This is the turning plate of a desktop robot arm's base, of which 300 are made a year. It runs on four steel balls of 15.9 mm that roll in fixed seats; their contact points lie 31, 42, 42 and 51 mm from the turning axis, and one of them may press with 103 N. From below, a spacer 22 mm across locates it with a 7.6 mm pilot; four M2 screws on a 16 mm circle pass through it into the drive, and a flat brace 30 mm wide is clamped on top.

The balls keep their places while the plate turns, so every ball needs a full ring to run on. The farthest ring is 51 mm from the axis; a 110 mm disc leaves 4 mm outside it.

The piece is flat, so it can be 6061-T6, which is stronger than the bending alloys. It is laser-cut from 2 mm plate with an 8 mm centre hole for the pilot and four 2.4 mm holes for the screws. Nothing else interrupts the running face.

Anodising slows the wear under the balls. It doesn't stop it: at 103 N on a point contact the balls will mark rings in the surface. A hardened steel track would last longer but adds weight and another piece, and on a teaching arm I accept the marks.

CAD program (CadQuery, mm):

```python
"""Disc."""

import cadquery as cq

PLATE = 2
M2_HOLE = 2.4
GRID = 8  # pitch of every servo and bracket pattern
CENTRE_HOLE = 8
HORN_HOLES = [(GRID, 0), (0, GRID), (-GRID, 0), (0, -GRID)]
DISC_D = 110

disc = (
    cq.Workplane("XY")
    .circle(DISC_D / 2)
    .circle(CENTRE_HOLE / 2)
    .pushPoints(HORN_HOLES)
    .circle(M2_HOLE / 2)
    .extrude(PLATE)
)

result = disc
```
